A flat-backed aerial cover has to sit firmly on the side of a conical robot head. This part fills the space between them.
- Cone: 2 mm aluminium, radius 280 mm at the foot and 141 mm at 195 mm above it. Positions below are measured up its slope from the foot.
- Cover: 212 mm long, 65 mm wide, with screw bosses 50 and 165 mm from its lower end. Seen from in front, that end lies at -18 mm on the left and at +24 mm on the right. One part must serve both sides.
- The screws are 3.9 × 32 mm, put in from inside the cone, and need at least 10 mm in the cover.
- A thin aerial cable comes through a 12 mm hole in the cone at 100 mm.
- Indoors, with the odd knock.
- 20 a year.

The underside must match a cone whose curvature changes along its length: across the part's width it falls away 1.4 mm near the foot and 2.4 mm near the top. Printed in PA12, that surface costs nothing extra.

The part is a hollow box, open toward the cone, with 3 mm side walls. It is 62 mm wide, so it hides 1.5 mm inside each edge of the cover, and runs from 2 to 197 mm up the slope.

Its face stands 17 mm off the cone. The screws then have 32 - 2 - 17 = 13 mm left for the cover.

To serve both sides it has four screw holes, at 32 and 147 mm for the low cover and 74 and 189 mm for the high one. Each runs through a boss 10.5 mm across, so that tightening does not crush the box. A 12 mm hole at 100 mm passes the cable.

The part in CadQuery (millimetres):

```python
"""Aerial cradle. Saddles the cone; its holes take the cover at either height."""

import math
import cadquery as cq

CLEAR = {3: 3.4, 4: 4.5, 5: 5.5, 6: 6.6, 8: 9}  # ISO 273 clearance holes
CONE_LOW = 735
CONE_TOP = 930
CONE_R = 280
CONE_TOP_R = 141
CONE_LEAN = math.degrees(math.atan2(CONE_R - CONE_TOP_R, CONE_TOP - CONE_LOW))
AERIAL_LIFT = 17
AERIAL_STARTS = (-18, 24)  # up the slope from the cone's foot: left, right
AERIAL_SCREWS = (50, 165)  # along the cover
CRADLE_W, CRADLE_SPAN, CRADLE_WALL, AERIAL_CABLE_AT, AERIAL_HOLE = 62, (2, 197), 3, 100, 12


def sin(angle):
    return math.sin(math.radians(angle))


def cos(angle):
    return math.cos(math.radians(angle))


def on_cone(along, out=0):
    """On the cone's +x side, measured up the slope from its foot: z points outward, x along the rim, y up the slope."""
    foot = cq.Plane(origin=(CONE_R, 0, CONE_LOW), xDir=(0, 1, 0), normal=(cos(CONE_LEAN), 0, sin(CONE_LEAN)))
    return cq.Location(foot) * cq.Location((0, along, out))


def turned(points):
    """A solid from (radius, z) points, revolved about Z."""
    return cq.Workplane("XZ").polyline(points).close().revolve(360, (0, 0), (0, 1))


(low, top), foot = CRADLE_SPAN, on_cone(-2 * AERIAL_LIFT).toTuple()[0]
middle = (low + top) / 2
holes = [(0, start + along) for start in AERIAL_STARTS for along in AERIAL_SCREWS]

cone = turned([(0, foot[2]), (foot[0], foot[2]), (CONE_TOP_R, CONE_TOP), (0, CONE_TOP)])
cone = cone.rotate((0, 0, 0), (0, 0, 1), 180).val().moved(on_cone(0).inverse)

inside = (
    cq.Workplane("XY", origin=(0, middle, AERIAL_LIFT - CRADLE_WALL))
    .rect(CRADLE_W - 2 * CRADLE_WALL, top - low - 4 * CRADLE_WALL)
    .extrude(-2 * AERIAL_LIFT)
)
posts = (
    cq.Workplane("XY", origin=(0, 0, AERIAL_LIFT))
    .pushPoints(holes)
    .circle(CLEAR[4] / 2 + CRADLE_WALL)
    .extrude(-2 * AERIAL_LIFT)
)

cradle = (
    cq.Workplane("XY", origin=(0, middle, AERIAL_LIFT))
    .rect(CRADLE_W, top - low)
    .extrude(-2 * AERIAL_LIFT)
    .edges("|Z")
    .fillet(2 * CRADLE_WALL)
    .cut(inside)
    .union(posts)
    .faces(">Z")
    .workplane(origin=(0, 0, AERIAL_LIFT))
    .pushPoints(holes)
    .hole(CLEAR[4])
    .pushPoints([(0, AERIAL_CABLE_AT)])
    .hole(AERIAL_HOLE)
    .cut(cq.Workplane(obj=cone))
)

result = cradle
```
